Three return springs pull the two plates of a tractor brake actuator together when the pedal is let go. Design one of them.

- It hooks over a tab in each plate. The tabs are 9 mm wide with a 5.5 mm notch on either side, and their saddles are arched to a 6.95 mm radius for the hook's inside.
- The saddles' crowns are 27.5 mm apart at rest. At full stroke they are 34.3 mm apart and 6.8 mm out of line.
- Between the tabs, the coil has a space 26 mm in diameter and 18 mm long at rest.
- Beyond each crown there is 3.25 mm to a rubbing face that the hook mustn't reach.
- Pull: at least 40 N at rest, at most 160 N at full stroke.
- Dry, up to 200 °C; 60,000 a year.

The spring is stretched only 1.2 mm at rest. A plain spring that gave 40 N there would pull about 290 N at full stroke, so this one is wound tight, with about 34 N of initial tension.

Spring steel wire of 2.3 mm, an 18.5 mm coil and 5¼ turns give 79,300 × 2.3⁴ / (8 × 16.2³ × 5.25) = 12.4 N/mm. The pull is then about 50 N at rest and 140 N at full stroke. The free coil is under 15 mm long and fits between the tabs.

Each hook is a 120° arc of the coil's own radius, which matches the saddle. The 2.3 mm wire stays about 1 mm short of the rubbing face. A knee of two wires' radius leads from coil to hook. It is the most stressed place: 140 N at a lever of at most 8.1 mm gives no more than 950 MPa in bending, before the curvature adds to it.

A wire former makes hook, coil and hook in one run. Stress relief and phosphate follow. Loss of tension at 200 °C must be tested.

The model, in CadQuery:

```python
"""Spring."""

from math import cos, radians, sin
import cadquery as cq

PLATE_T, PLATE_GAP = 16.5, 1
WIRE_D, COIL_D, COILS = 2.3, 18.5, 5.5
COIL_PITCH, SEAM_D = 2.36, 1.2  # the free spring is wound tight, with initial tension; a bead closes the seam between its coils
KNEE_ANGLE, HOOK_ARC = 45, 120  # a knee takes this angle from the coil and from the hook, which gives it a radius of two wires


def polar(r, angle):
    return cq.Vector(r * cos(radians(angle)), r * sin(radians(angle)))


CLOSED = 2 * PLATE_T + PLATE_GAP
MID_Z = CLOSED / 2
COIL_R = (COIL_D - WIRE_D) / 2
TURNS = COILS - 2 * KNEE_ANGLE / 360
HOOK_Z = MID_Z - TURNS * COIL_PITCH / 2  # centre of a hook, which is as round as the coil


def helix(turns, angle):
    """A line round the coil that crosses the middle plane at this angle."""
    height = turns * COIL_PITCH
    place = cq.Location((0, 0, MID_Z - height / 2), (0, 0, 1), angle - 180 * turns)
    return cq.Wire.makeHelix(COIL_PITCH, height, COIL_R).moved(place)


def spring_path():
    """Hook, knee, coil, knee, hook. Both hooks stand in the plane x = 0, and both knees on the open side of the seat."""
    coil = helix(TURNS, 0).Edges()[0]
    hook = [polar(COIL_R, angle) for angle in (KNEE_ANGLE, 90, KNEE_ANGLE + HOOK_ARC)]
    edges = [coil]
    for end, z, way in ((0, HOOK_Z, -1), (1, CLOSED - HOOK_Z, 1)):
        root, crown, tip = (cq.Vector(0, -way * point.x, z + way * point.y) for point in hook)
        start = coil.endPoint() if end else coil.startPoint()
        knee = cq.Edge.makeTangentArc(start, coil.tangentAt(end) * way, root)
        if way < 0:
            edges = [cq.Edge.makeThreePointArc(tip, crown, root), knee] + edges
        else:
            edges += [knee, cq.Edge.makeThreePointArc(root, crown, tip)]
    return cq.Wire.assembleEdges(edges)


def round_bar(path, d):
    """A round bar of diameter d along the path."""
    start = cq.Plane(origin=path.positionAt(0), normal=path.tangentAt(0))
    return cq.Workplane(start).circle(d / 2).sweep(path, transition="transformed")


spring = round_bar(spring_path(), WIRE_D).union(round_bar(helix(TURNS - 0.9, 180), SEAM_D))

result = spring
```
